A rotor blade that turns clockwise is moulded in glass-filled nylon, too thick in places to cool without voids. This insert fills its inside first. Distances are from the blade's pivot.

- Blade thickness, greatest a fifth of the chord behind the leading edge: 12 mm at 38 mm out, 11 at 118, 9.8 at 310, 6.4 at 510, less beyond.
- Chord: 99 mm at 118, 55 mm at 510. Pitch falls from 18° to 8°.
- The leading edge lies 21 mm ahead of the pivot's centreline at 38 mm out, 34 at 118, 29 at 310, 18 at 510. From 38 mm outward the blade rises at 2.8°.
- The nylon moulded over the insert should be no thicker than about 6.5 mm, and at least 1 mm everywhere.
- It must locate on a 4 mm aluminium plate in the blade's root. The plate ends at 36.5 mm and has a 5 mm hole on the centreline at 30 mm.
- It must bond to the blade's nylon.
- Top speed 2,730 rpm; the pivot runs 70 mm from the rotor's axis.
- 20,000 a year.

The core has to melt into the blade's nylon, so it is the same PA6-GF30, injection moulded onto the root plate.

It is a twisted leaf 2.6 mm thick that follows the blade's camber from 38 to 510 mm. Where the blade is 11 mm thick this leaves 4.2 mm on each face. It stops at 510 mm because the blade is only 6.4 mm thick there and cools soundly by itself.

The front edge stays 3 mm behind the blade's leading edge. The back edge stops where the blade thins, so the cover never falls below about 1 mm.

A head at the root, 7 mm thick, wraps the end of the plate with 1.5 mm on each face and fills its 5 mm hole. That places only the root of the leaf for the second shot. Held there alone and laid flat, the leaf would sag about 9 mm at its tip under its own weight, where the cover is only 1.9 mm, and the melt pushes far harder: the other 470 mm would drift to the mould's wall and miss the 1 mm of cover. Pips on the leaf would keep it off the wall, but would lie bare themselves.

So the blade's designer is asked for 4 mm pins in the blade's mould that hold the leaf from both faces, and draw back flush as the mould fills, so that the nylon closes behind them. They stand in opposed pairs, every 40 mm from 65 to 505 mm, in two rows, a fifth of the leaf's width inside its front and back edges: 24 pairs. A single row would let the leaf rock. At its tip the leaf is 17 mm wide, which leaves room for two pins abreast.

Between the pins the thinnest cover, at the leaf's edges, is about 1.3 mm. If the melt loses 40 MPa over the blade's 640 mm and runs 3 mm ahead on one face, it presses about 0.2 MPa harder there. At a hot modulus of about 5,000 MPa the leaf then bends by 0.2 × 40⁴ / (384 × 5,000 × 2.6³ / 12) = 0.18 mm, and 1.1 mm of cover stays. Where the leaf is widest, 55 mm, the rows stand 33 mm apart and 11 mm inside the edges. There its middle also bends across, by 0.2 × 33² × (5 × 33² − 24 × 11²) / (384 × 5,000 × 2.6³ / 12) = 0.2 mm, out of about 4 mm of cover. The 3 mm is an estimate, so the first blades are sawn through between the pins to measure the cover.

The core weighs about 70 g, with its centre about 310 mm from the rotor's axis. At 2,730 rpm it pulls 1.8 kN, spread over 39,000 mm² of bonded face: 0.05 MPa.

The model, in CadQuery:

```python
"""Clockwise core."""

import math
import cadquery as cq


def tan(degrees):
    return math.tan(math.radians(degrees))


ROTOR_R = 686
PIVOT_X = 70
ROOT_BUSH = 16
CONING = 2.8
BLADE = [(19, 20, -20, 0, 13, 10), (38, 21, -23, 3, 12, 7.4), (66, 25, -37, 11, 11.5, 4.2), (95, 31, -56, 17, 11.2, 2.2), (118, 34, -65, 18, 11, 1.3), (140, 35, -68, 18, 11, 1),
         (220, 33, -63, 15, 10.6, 1), (310, 29, -55, 12, 9.8, 1), (410, 24, -45, 10, 8.4, 1), (510, 18, -37, 8, 6.4, 1), (570, 12, -32, 7, 4.6, 1), (ROTOR_R - PIVOT_X, -4, -27, 7, 2.4, 1)]
BLADE_SPANS = slice(6), slice(5, None)  # the shank, and the blade beyond its widest chord
CORE_T, CORE_NOSE, CORE_BACK = 2.6, 3, (-19, -25, -25, -24, -23, -20, -15, -10, -2)  # the first shot: its thickness, its cover in front and its back edge at each section
TANG, TANG_R, TANG_T = [(-19, -8), (-8, -19), (10, -19), (36.5, -18), (36.5, 17), (10, 19), (-8, 19), (-19, 8)], 4, 4
TANG_KEY, TANG_KEYS = 5, [(27, -11), (30, 0), (27, 11)]
CORE_HEAD_X, CORE_HEAD = 34, (18, 12)


def blade_point(station, share, above):
    """The point at a share of the chord, so far above the camber line."""
    span, lead, trail, pitch, *_ = station
    y = lead + (trail - lead) * share
    camber = pitch / 110 * (lead - trail) * share * (1 - share)
    return cq.Vector(span, y, max(0, span - BLADE[1][0]) * tan(CONING) + y * tan(pitch) + camber + above)


def core_curve(station, face):
    _, lead, trail, *_ = station
    front, back = CORE_NOSE, lead - CORE_BACK[CORE.index(station)]
    points = [blade_point(station, behind / (lead - trail), face * CORE_T / 2) for behind in (front, (front + back) / 2, back)]
    return cq.Edge.makeSpline(points, parameters=[0, 1, 2])


def aerofoil(station, curve):
    back, under = curve(station, 1), curve(station, -1)
    return cq.Wire.assembleEdges([
        back,
        cq.Edge.makeLine(back.endPoint(), under.endPoint()),
        under,
        cq.Edge.makeLine(under.startPoint(), back.startPoint()),
    ])


CORE = BLADE[1:len(CORE_BACK) + 1]


def make_anticlockwise_core():
    """The first shot, keyed on the tang, fills the thick front of the blade: the second then has even walls, and no voids."""
    shank, blade = [
        cq.Workplane(obj=cq.Solid.makeLoft([aerofoil(station, core_curve) for station in BLADE[span] if station in CORE]))
        for span in BLADE_SPANS
    ]
    head = (
        cq.Workplane("XY", origin=(CORE_HEAD_X, 0, 0))
        .placeSketch(cq.Sketch().rect(*CORE_HEAD).vertices().fillet(2))
        .extrude(TANG_T / 2 + 1.5, taper=3)
    )
    return shank.union(blade).union(head).union(head.mirror("XY")).cut(make_blade_tang())


def make_blade_tang():
    """Moulded into the root, it carries the blade's pull round the bush; the nylon keys through its holes."""
    return (
        cq.Workplane("XY", origin=(0, 0, -TANG_T / 2))
        .polyline(TANG).close()
        .extrude(TANG_T)
        .edges("|Z").fillet(TANG_R)
        .faces(">Z").workplane(origin=(0, 0, 0))
        .hole(ROOT_BUSH)
        .pushPoints(TANG_KEYS)
        .hole(TANG_KEY)
    )


result = make_anticlockwise_core().mirror("XZ")
```
